Chambers and valves of a water loop need a common footing, so that hands on them do not strain the hoses. Take as datum the point under the first valve, with the top face 11 mm above the bench, on rubber feet. Two chambers with 100 mm floors stand at (208, 0) and (208, 286), each held by three M5 rods on a 53 mm radius, from 30° and 90° on. A valve at (208, 143) stands on a 6 mm pad and is screwed from below, through plate and pad, on a 22 x 32 mm pattern. A bracket takes M5 screws at (54, ±20), and a block at (37, 274) and (37, 298). A hose rises from the bench and needs x below 140 clear from y = 40 to 245. The load is 2.2 kg of water, and 1 N·m by hand at a valve. It is carried by one person; 15 a year.

All neighbours stand on one level, so a flat plate does the job. It is laser-cut from 6 mm aluminium 6061-T6, thick enough for seven turns of M5 thread without inserts; the ten tapped and four clearance holes are drilled afterwards.

The outline is 261 x 416 mm and reaches 65 mm past the chambers' centres, which leaves room for feet in the corners, outside the circles of rods. A notch 131 mm deep and 216 mm wide lets the hose come up from the bench.

Since the rig is carried, material that holds nothing is cut away: a 70 mm hole under each chamber, still covered by its floor, and four windows that leave rails 22 mm wide at the edges. They take the plate from 1.3 to 0.95 kg. Corners have 8 mm radius, for hands and hoses.

The part in CadQuery (millimetres):

```python
"""Loop base. Chambers and valves are screwed to it, so that no barb or hose bears a hand's load. z = 0 is its underside, 5 mm above the bench."""

import math
import cadquery as cq


def sin(angle):
    return math.sin(math.radians(angle))


def cos(angle):
    return math.cos(math.radians(angle))


SMALL_THREAD = 5
VALVE_LENGTH = 50
VALVE_HOLES = (32, 22)
TAIL_CONE = 9
LOOP_THICK = 6
LOOP_CORNER = 8
LOOP_NEAR, LOOP_MARGIN, NOTCH_MARGIN = 12, 65, 35  # its near edge, from the datum; the others from the chambers' axes
SCREW_HOLE = 5.5
BRACKET_TOE = 64
BRACKET_HOLES = [(54, -20), (54, 20)]
CHAMBER_D = 90
FLOOR_D = 100
TIE_ROD_R = 53
TIE_ROD_START = 30
PORT_COLLAR = 9
PORT_REACH = CHAMBER_D / 2 + PORT_COLLAR
FEED_LENGTH, CROSS_LENGTH = 120, 55
CHAMBER_X = VALVE_LENGTH / 2 + TAIL_CONE + FEED_LENGTH + PORT_REACH
CHAMBER_Y = 2 * (PORT_REACH + CROSS_LENGTH + TAIL_CONE) + VALVE_LENGTH
BLOCK_FRONT = 35
BLOCK_SCREWS = [(-12, -18), (12, -18)]
BLOCK_X = CHAMBER_X - PORT_REACH - CROSS_LENGTH - TAIL_CONE - BLOCK_FRONT


def polar(r, angle):
    return cq.Vector(r * cos(angle), r * sin(angle))


VALVE_SCREWS = [(x * VALVE_HOLES[0] / 2, y * VALVE_HOLES[1] / 2) for x in (1, -1) for y in (1, -1)]
TIE_RODS = [polar(TIE_ROD_R, TIE_ROD_START + 120 * k) for k in range(3)]
LOOP_RIGHT, LOOP_FRONT, LOOP_BACK = CHAMBER_X + LOOP_MARGIN, -LOOP_MARGIN, CHAMBER_Y + LOOP_MARGIN
NOTCH = (CHAMBER_X - LOOP_MARGIN, NOTCH_MARGIN, CHAMBER_Y - NOTCH_MARGIN)  # the hose rises from the bench in it
LOOP_OUTLINE = [(LOOP_NEAR, LOOP_FRONT), (LOOP_NEAR, NOTCH[1]), (NOTCH[0], NOTCH[1]), (NOTCH[0], NOTCH[2]), (LOOP_NEAR, NOTCH[2]), (LOOP_NEAR, LOOP_BACK), (LOOP_RIGHT, LOOP_BACK), (LOOP_RIGHT, LOOP_FRONT)]
ROD_HOLES = [(CHAMBER_X + way * at.x, y + way * at.y) for y, way in ((CHAMBER_Y, -1), (0, 1)) for at in TIE_RODS]
BLOCK_HOLES = [(BLOCK_X + z, CHAMBER_Y + x) for x, z in BLOCK_SCREWS]
LOOP_TAPPED = ROD_HOLES + BLOCK_HOLES + BRACKET_HOLES
LOOP_WELL_D, LOOP_RAIL = 70, 22  # the round holes under the chambers, and the rails that the windows leave at the edges
LOOP_WELLS = [(CHAMBER_X, y) for y in (0, CHAMBER_Y)]
LOOP_WINDOWS = [(BRACKET_TOE + 16, LOOP_FRONT + LOOP_RAIL, NOTCH[0], NOTCH[1] - LOOP_RAIL), (BLOCK_X + BLOCK_FRONT + 10, NOTCH[2] + LOOP_RAIL, NOTCH[0], LOOP_BACK - LOOP_RAIL),
                *((NOTCH[0] + LOOP_RAIL, y, LOOP_RIGHT - LOOP_RAIL, y + 46) for y in (FLOOR_D / 2 + 10, CHAMBER_Y - FLOOR_D / 2 - 56))]
PAD_HOLES = [(CHAMBER_X + y, CHAMBER_Y / 2 + x) for x, y in VALVE_SCREWS]

base = cq.Workplane("XY").polyline(LOOP_OUTLINE).close().extrude(LOOP_THICK).edges("|Z").fillet(LOOP_CORNER)

for left, front, right, back in LOOP_WINDOWS:
    window = (
        cq.Workplane("XY", origin=(left, front, 0))
        .box(right - left, back - front, LOOP_THICK, centered=False)
        .edges("|Z")
        .fillet(LOOP_CORNER)
    )
    base = base.cut(window)

result = (
    base.faces(">Z")
    .workplane(origin=(0, 0, LOOP_THICK))
    .pushPoints(LOOP_WELLS)
    .hole(LOOP_WELL_D)
    .pushPoints(LOOP_TAPPED)
    .hole(SMALL_THREAD)
    .pushPoints(PAD_HOLES)
    .hole(SCREW_HOLE)
)
```
